A pair of these legs carries the front axle of a wooden toy plane, and each also has to fasten the lower wing to the deck, without glue. Taking the deck's underside and the plane's centreline as datums, deck and wing are together 5 mm thick, with a common slot of 10.05 x 2.55 mm (long side fore and aft) centred 10.5 mm out; the 2 mm axle, with knurled ends that must pass through the leg, turns 25 mm below, its 32 mm wheels have hubs that end 12.75 mm out, and the screws to hand are 2.3 x 6 mm with 4.6 mm heads. A hand on the wing puts 5 N on each leg, or about 15 N on one when it leans to the side, the floor is hard and dry, and the year's need is 40,000.

One plate can be both leg and fastener. It is laser-cut from 2.5 mm plywood, which leaves 1 mm between its outer face and the wheel's hub.

A 10 mm wide tab rises 4.6 mm through deck and wing and ends 0.4 mm under the top. A screw from above bites into a 1.8 mm notch in the tab, and its head clamps both plates on to the leg's shoulders. The notch runs 1.5 mm below the shoulder line and the screw's tip 1 mm, so the screw can't bottom.

The body is 16.5 mm wide, which gives the deck a shoulder on both sides of the tab. It ends in a half-circle, so there is no corner to catch on a rug.

The axle hole is 2.4 mm: 0.4 mm of clearance lets the knurls through and the axle turn freely. It leaves 3.3 mm of wood below it. Even 15 N presses on the hole with only 15 / (2 x 2.5) = 3 MPa, so the wood itself is a good enough bearing.

CAD program (CadQuery, mm):

```python
"""Front leg, drawn lying flat: y runs up from the deck's underside, and z = 0 is the middle of the plywood, 10.5 mm out from the plane's centreline."""

import cadquery as cq

PLY = 2.5
TAB = 10
TAB_SHORT = 0.2  # for each plate: a tab ends under the far face even in thin sheet, so the screw's head draws the joint tight
NOTCH_W, NOTCH_L = 1.8, 6.5  # the screw cuts its thread in this notch in the tab
LEG_W = 16.5
LEG_BELOW = 4.5
FRONT_DROP = 27.5
AXLE_HOLE = 2.4


def tab(plies):
    """A tab that rises from a shoulder at y = 0 through so many plates."""
    return cq.Workplane("XY").box(
        TAB, plies * (PLY - TAB_SHORT), PLY, centered=(True, False, True)
    )


def notch(plies):
    return (
        cq.Workplane("XY")
        .center(0, plies * PLY - NOTCH_L / 2)
        .rect(NOTCH_W, NOTCH_L)
        .extrude(PLY, both=True)
    )


drop = FRONT_DROP
plies = 2

axle = PLY - drop
straight = LEG_BELOW - axle - LEG_W / 2
plate = (
    cq.Workplane("XY")
    .moveTo(-LEG_W / 2, 0)
    .lineTo(-LEG_W / 2, -straight)
    .threePointArc((0, -straight - LEG_W / 2), (LEG_W / 2, -straight))
    .lineTo(LEG_W / 2, 0)
    .close()
    .moveTo(0, axle)
    .circle(AXLE_HOLE / 2)
    .extrude(PLY / 2, both=True)
    .union(tab(plies))
    .cut(notch(plies))
)

result = plate
```
